This is the front half of the cover round a serving robot's base, knocked by shoes and chairs, and ten are needed a year; heights are from the floor and radii from the robot's upright axis. Four level M4 screws with 7.6 mm heads hold it at 49 mm height, 34 and 62 degrees to each side of straight ahead, seated on blocks behind the wall; a hip cover laps over its outside from 650 mm up, with a radius of 165 mm there and 146 mm at 690 mm, a pointed apron lies on its front from 650 mm down to about 350 mm, and two distance sensors look straight ahead through it at 195 mm height, each with two 16 mm cans 26 mm apart, centred 99 mm to each side. Equipment inside reaches a radius of 245 mm at 72 mm height and, with its cables, 257 mm up to 410 mm; the robot may be 550 mm across at the floor and 700 mm above.

A smooth shell this large, ten times a year, suits vacuum forming in ABS, which takes knocks and paint. Hip cover and apron lie on the outside, so I form the skirt in a hollow tool: the outside is then exact, and variations in thickness go inward.

The wall is 3.2 mm. It starts 30 mm above the floor at a radius of 242 mm, opens to 299 mm at 275 mm height and closes to about 146 mm at the top, 690 mm up. That keeps the foot narrow and clears the equipment above it. Every level section is a half circle, so the forming leaves the tool straight, without undercuts. The top 40 mm lie under the hip cover.

The hem holes are 10 mm, so the screw heads pass through and seat on the blocks. The screws then don't squeeze the leaning wall. The sensor holes are 16.5 mm, 0.25 mm wider all round than the cans. The cans end 268 mm ahead of the robot's axis, so the outer one of each pair just enters its hole, while the inner one stops about 8 mm behind the wall and looks out through its hole.

CAD program (CadQuery, mm):

```python
"""Front skirt."""

import math
from itertools import pairwise
import cadquery as cq

SHELL, SKIRT_WALL = 3, 3.2
SEAM = 0.15  # from a half shell's edge to the middle
HEM_Z = 30
HEM_BAND = 70
SKIRT_TOP = 690
WAIST_R = 113
LOWER_OUTLINE = ((229, 10), (242, 30), (261, 72), (281, 140), (295, 215), (299, 275), (292, 350), (271, 428), (237, 507), (196, 590), (160, 660), (131, 722), (118, 756), (WAIST_R, 780), (WAIST_R, 850))
RANGER_X, RANGER_Y, RANGER_Z = 99, -256, 195  # both look straight ahead; their beams of 30 degrees overlap from 370 in front of them
CAN_D = 16
CAN_H = 12
CAN_PITCH = 26
HEM_SCREW_Z, HEM_TURNS, HEM_HOLE = 49, (-62, -34, 34, 62), 10  # the screws lie level, so that a straight driver clears the floor
HEM_SEAT_R = 244


def evened(rows, count):
    """Rows at even steps, on curves that pass through the given ones and never overshoot them."""
    steps = [math.dist(a, b) for a, b in pairwise(rows)]
    rates = [[(v - u) / h for u, v in zip(a, b)] for (a, b), h in zip(pairwise(rows), steps)]
    slopes = [rates[0], *([2 * p * q / (p + q) if p * q > 0 else 0 for p, q in zip(a, b)] for a, b in pairwise(rates)), rates[-1]]
    out = []
    for i in range(count):
        s, k = i * sum(steps) / (count - 1), 0
        while k < len(steps) - 1 and s > steps[k]:
            s, k = s - steps[k], k + 1
        t, h = s / steps[k], steps[k]
        out.append(tuple((1 + 2 * t) * (1 - t) ** 2 * a + t * (1 - t) ** 2 * h * p + t * t * (3 - 2 * t) * b + t * t * (t - 1) * h * q
                         for a, b, p, q in zip(rows[k], rows[k + 1], slopes[k], slopes[k + 1])))
    return out


def outline_points(outline, grow=0.0, count=36):
    """Points (radius, z) of a turned outline, moved outward by grow."""
    points = [cq.Vector(*p) for p in evened(outline, count)]
    ways = [(points[min(k + 1, count - 1)] - points[max(k - 1, 0)]).normalized() for k in range(count)]
    return [(p.x + grow * w.y, p.y - grow * w.x) for p, w in zip(points, ways)]


def lower_wall(inner, outer):
    """The front half of a wall between two offsets of the turned outline of skirt and hips."""
    inside, outside = outline_points(LOWER_OUTLINE, inner), outline_points(LOWER_OUTLINE, outer)
    return (
        cq.Workplane("XZ")
        .spline(inside)
        .lineTo(*outside[-1])
        .spline(outside[-2::-1], includeCurrent=True)
        .close()
        .revolve(180, (0, 0, 0), (0, -1, 0))
    )


def slab(bottom, top):
    """A block in front of the seam between two heights, to trim with."""
    return cq.Workplane(origin=(0, -400, bottom)).box(800, 400 - SEAM, top - bottom, centered=(True, False, False))


def skirt_half():
    """The hem with the holes that its screws pass through, and the wall above it."""
    wall = lower_wall(-SKIRT_WALL, 0)
    hem = wall.intersect(slab(HEM_Z, HEM_BAND))
    screw_hole = cq.Workplane("XZ", origin=(0, -HEM_SEAT_R, HEM_SCREW_Z)).circle(HEM_HOLE / 2).extrude(5 * SHELL)
    for turn in HEM_TURNS:
        hem = hem.cut(screw_hole.rotate((0, 0, 0), (0, 0, 1), turn))
    return hem.union(wall.intersect(slab(HEM_BAND, SKIRT_TOP)))


# the robot faces -y and its left is +x
cans = (
    cq.Workplane("XZ", origin=(0, RANGER_Y, RANGER_Z))
    .pushPoints([(x + side * CAN_PITCH / 2, 0) for x in (RANGER_X, -RANGER_X) for side in (1, -1)])
    .circle((CAN_D + 0.5) / 2)
    .extrude(3 * CAN_H)
)

result = skirt_half().cut(cans)
```
